- Floor of an eight-armed drone's centre frame. Datum: centre, x aft, dimensions in mm.
- Eight arm brackets at 22.5° + 45°k: two M3 screws at radius 146, 13 either side of the ray. Each has a chin, 8 x 14, that passes down through the floor at radius 154 to 162. The arms swing beyond 162.
- M3 screws: posts at radius 93 on the same rays; circuit board (±26, ±26); leg mounts (±7, ±75) and (±7, ±101); rail clamps (±105, ±42).
- Leads pass at (49, 40), (−49, −40) and (132, 0), and through two glands, 12 across, at radius 116, 12.5 either side of 225°. Aerial threads, 6.35: (−109, 58), (113, 58).
- The board's live joints lie 7 above the floor.
- In-plane loads: 280 N from each arm; 710 N outward from each leg at 3 g.
- Loads across the floor at 3 g: 130 N up from each leg mount, which is 30 wide in x; 65 N down from the battery and its tray, on the four rail clamp screws.
- Dry, −10 to 40 °C; 200 a year.

The floor carries its largest loads in its own plane, so it can be thin. A bracket's screws leave 35 mm of width: 280 N / (35 x 2 mm) = 4 MPa. Two 18 mm strips beside the middle window take the legs' 710 N at 10 MPa. Bending asks for more: half a leg's upward push, 21 mm from the mount's edge to the next post, on a strip 40 mm wide, gives 65 N x 21 mm / (40 x 2² / 6 mm³) = 51 MPa, about half of what phenolic laminate bears. The battery's 16 N at each clamp screw, 20 mm from a post, makes a quarter of that moment. I choose 2 mm phenolic laminate, which insulates under the live board; aluminium would not.

It is routed in one set-up, since every feature goes straight through. The outline has eight lobes, flat and 42 mm wide at the tips, and draws in to a radius of 147 mm between them. The tips end at 161.5 mm, 0.5 mm short of the swinging arms.

Each lobe has a notch 14.1 mm wide for the bracket's chin. The notch places the bracket, so the 3.4 mm screw holes needn't. Notch corners have a 1.6 mm radius for the cutter. Larger windows lie in the middle, fore and aft, and on three diagonals; the fourth diagonal holds the two glands.

CAD program (FreeCAD, mm):

```python
"""Bottom plate."""

import math
import FreeCAD as App
import Part
from FreeCAD import Vector

CLEAR = {2: 2.4, 3: 3.4, 4: 4.5}
PLATE_T = 2
LOBE_R, LOBE_W, WAIST_R, SWING_GAP = 162, 42, 147, 0.5  # the tips stand back from the swinging arms
ROUTED_R = 1.6  # inside corners of routed plates
STANDOFF_R = 93
VENT, VENT_R = (26, 22), 108  # windows on three diagonals
SERVO_LEAD_AT, FLOOR_WINDOW_D, FLOOR_WINDOW, FLOOR_WINDOW_X = (49, 40), 56, (34, 44), 63
GLAND_D = 12
GLAND_R = 116
GLAND_Y = 12.5
ARM_ANGLES = [157.5 + 45 * k for k in range(8)]  # the first two are the nose
CHIN_T = 8
CHIN_W = 14
BRACKET_SCREW = (146, 13)
PILLAR_Y = 88
MOUNT_SCREWS = [(sx * 7, PILLAR_Y + sy * 13) for sx in (-1, 1) for sy in (-1, 1)]
CLAMP_SCREW_Y = 42
CLAMP_X = 105
STACK_XY = 26
MAIN_ANGLE = 225
RECEIVER_X = -104
VIDEO_X = 108
RADIO_JACK_X = -5
AERIAL_Y = 58
SMA_D = 6.35
LAMP_X = 132
SIDES = (-1, 1)


def polar(r, angle, across=0.0):
    """The point r out along a ray at that angle, and across to its left."""
    c, s = math.cos(math.radians(angle)), math.sin(math.radians(angle))
    return r * c - across * s, r * s + across * c


BRACKET_HOLES = [polar(BRACKET_SCREW[0], a, s * BRACKET_SCREW[1]) for a in ARM_ANGLES for s in SIDES]
STANDOFF_HOLES = [polar(STANDOFF_R, a) for a in ARM_ANGLES]
DIAGONALS = (45, 135, 225, 315)
STACK_HOLES = [(sx * STACK_XY, sy * STACK_XY) for sx in SIDES for sy in SIDES]
MOUNT_HOLES = [(s * x, s * y) for s in (1, -1) for x, y in MOUNT_SCREWS]
AERIALS = [(RECEIVER_X + RADIO_JACK_X, AERIAL_Y), (VIDEO_X - RADIO_JACK_X, AERIAL_Y)]
GLAND_HOLES = [polar(GLAND_R, MAIN_ANGLE, s * GLAND_Y) for s in SIDES]
CLAMP_HOLES = [(sx * CLAMP_X, sy * CLAMP_SCREW_Y) for sx in SIDES for sy in SIDES]


def round_upright_edges(shape, radius):
    return shape.makeFillet(radius, [e for e in shape.Edges if e.BoundBox.ZLength > PLATE_T / 2])


def lobed_plate():
    tip = LOBE_R - SWING_GAP
    edges = []
    for a in ARM_ANGLES:
        start = Vector(*polar(tip, a, -LOBE_W / 2))
        end = Vector(*polar(tip, a, LOBE_W / 2))
        waist = Vector(*polar(WAIST_R, a + 22.5))
        following = Vector(*polar(tip, a + 45, -LOBE_W / 2))
        edges.append(Part.LineSegment(start, end).toShape())
        edges.append(Part.Arc(end, waist, following).toShape())
    outline = Part.Face(Part.Wire(edges))
    return round_upright_edges(outline.extrude(Vector(0, 0, PLATE_T)), 2)


def window(length, width, radius, at, angle=0):
    """A cutter with rounded corners, centred on a point and turned about it."""
    box = Part.makeBox(length, width, PLATE_T + 2, Vector(-length / 2, -width / 2, -1))
    place = App.Placement(Vector(*at), App.Rotation(Vector(0, 0, 1), angle))
    return round_upright_edges(box, radius).transformed(place.toMatrix())


def hole(radius, at=(0, 0)):
    return Part.makeCylinder(radius, PLATE_T + 2, Vector(at[0], at[1], -1))


cutters = []
for a in ARM_ANGLES:
    # these locate the brackets by their chins
    cutters.append(window(2 * CHIN_T + 0.1, CHIN_W + 0.1, ROUTED_R, polar(LOBE_R, a), a))
cutters.append(hole(FLOOR_WINDOW_D / 2))
cutters += [window(*FLOOR_WINDOW, 10, (s * FLOOR_WINDOW_X, 0)) for s in SIDES]
cutters += [hole(SMA_D / 2 + 0.075, p) for p in AERIALS + [(LAMP_X, 0)]]
cutters += [window(*VENT, 5, polar(VENT_R, a), a) for a in DIAGONALS if a != MAIN_ANGLE]
cutters += [hole(GLAND_D / 2 + 0.15, p) for p in GLAND_HOLES]
cutters += [window(10, 8, 2, (s * SERVO_LEAD_AT[0], s * SERVO_LEAD_AT[1])) for s in SIDES]
for p in BRACKET_HOLES + STANDOFF_HOLES + STACK_HOLES + MOUNT_HOLES + CLAMP_HOLES:
    cutters.append(hole(CLEAR[3] / 2, p))

result = lobed_plate().cut(cutters)
Part.show(result)
```
